A plastic well tube, open to the water below, rises through the boat's hull. On top of it sits the probe lift, on a metal base plate. Design the ring between them.

Datum is the ring's top face, 23 mm above the loaded waterline. The ABS tube is 100 mm outside with a 4 mm wall, and ends 6 mm below the datum. The base plate is 132 mm round there, with four holes for M5 screws on a 116 mm circle, at 45 degrees to the boat's axis. The joint must be watertight and come apart for service.

A 5 mm pin rises from a fixed brace below to 6 mm under the datum, 58 mm to port of the tube's axis; it must set the ring's direction. The next thing beneath is 37 mm down. The lift can push or pull with 350 N along the tube. Always damp. Sixty a year.

The ring has to bond to an ABS tube, so it is ABS too, turned from hollow bar. From below, a 100.1 mm socket takes the tube up to a shoulder 6 mm under the top. About 9.5 mm of bonded length gives π x 100 x 9.5 = 2,980 mm²; 350 N is then only 0.12 MPa in the glue.

At the top, a rebate 2.3 mm deep and 100 mm across holds a 3 mm O-ring. The base plate squeezes it by 23 %, and the lift can be taken off without breaking a glued seal.

The outside is 132 mm, like the base plate. The four M5 threads on the 116 mm circle then have about 5.5 mm of wall on each side. A thickness of 16 mm gives them plenty of length in a soft material; each carries 88 N from the lift and, at about 3 N per mm of squeezed O-ring, some 230 N more. Over half the cylinder of a 15 mm thread, 118 mm², that is 2.7 MPa in shear, which ABS holds.

A blind hole 10 mm deep takes the pin from below. It lies outside the O-ring, as the screws do, so it makes no leak; its closed end keeps the pin off the base plate.

The model, in build123d:

```python
"""Well collar."""

import math
from build123d import *

WELL_TOP = 185
WELL_D = 100
WELL_WALL = 4
WELL_COLLAR_D = 132
WELL_COLLAR_THICK = 16
WELL_BOLTS = 116
WELL_ENDS = (8, WELL_TOP - 6)
WELL_REBATE = 2.3
WELL_BORE_R, WELL_SOCKET_R = WELL_D / 2 - WELL_WALL, WELL_D / 2 + 0.05
WELL_COLLAR = [(WELL_BORE_R, WELL_ENDS[1] - WELL_TOP), (WELL_SOCKET_R, WELL_ENDS[1] - WELL_TOP), (WELL_SOCKET_R, 0.5 - WELL_COLLAR_THICK), (WELL_SOCKET_R + 0.5, -WELL_COLLAR_THICK),
               (WELL_COLLAR_D / 2, -WELL_COLLAR_THICK), (WELL_COLLAR_D / 2, 0), (WELL_D / 2, 0), (WELL_D / 2, -WELL_REBATE), (WELL_BORE_R, -WELL_REBATE)]
WELL_DOWEL, WELL_DOWEL_AT, WELL_DOWEL_SEAT = (5, 40), (0, -WELL_BOLTS / 2), 10  # the pin between the ring and the brace below: it sets the ring's direction, and so the lift's
UPRIGHT = (Align.CENTER, Align.CENTER, Align.MIN)
DOWN = Rot(180, 0, 0)


def polar(radius, angle):
    return radius * math.cos(math.radians(angle)), radius * math.sin(math.radians(angle))


def circle_of(diameter, count, start=45):
    return [polar(diameter / 2, start + k * 360 / count) for k in range(count)]


def rod(d, z0, z1, mode=Mode.ADD):
    with Locations((0, 0, min(z0, z1))):
        Cylinder(d / 2, abs(z1 - z0), align=UPRIGHT, mode=mode)


def bore(d, z0, z1):
    rod(d, z0, z1, Mode.SUBTRACT)


def turn(profile, mode=Mode.ADD):
    """Revolves a list of (radius, z) about z."""
    with BuildSketch(Plane.XZ) as sketch:
        Polygon(*profile, align=None)
    revolve(sketch.sketch, Axis.Z, mode=mode)


def drilled(d, depth):
    """A blind hole down from z = 0 that ends in the drill's point."""
    with BuildPart() as hole:
        turn([(0, 0), (d / 2, 0), (d / 2, -depth), (0, -depth - 0.3 * d)])
    add(hole.part, mode=Mode.SUBTRACT)


with BuildPart() as collar:
    turn(WELL_COLLAR)
    with Locations(*circle_of(WELL_BOLTS, 4)):
        bore(5, -WELL_COLLAR_THICK, 0)
    with Locations(Pos(*WELL_DOWEL_AT, -WELL_COLLAR_THICK) * DOWN):
        drilled(WELL_DOWEL[0] + 0.1, WELL_DOWEL_SEAT)

result = collar.part
```
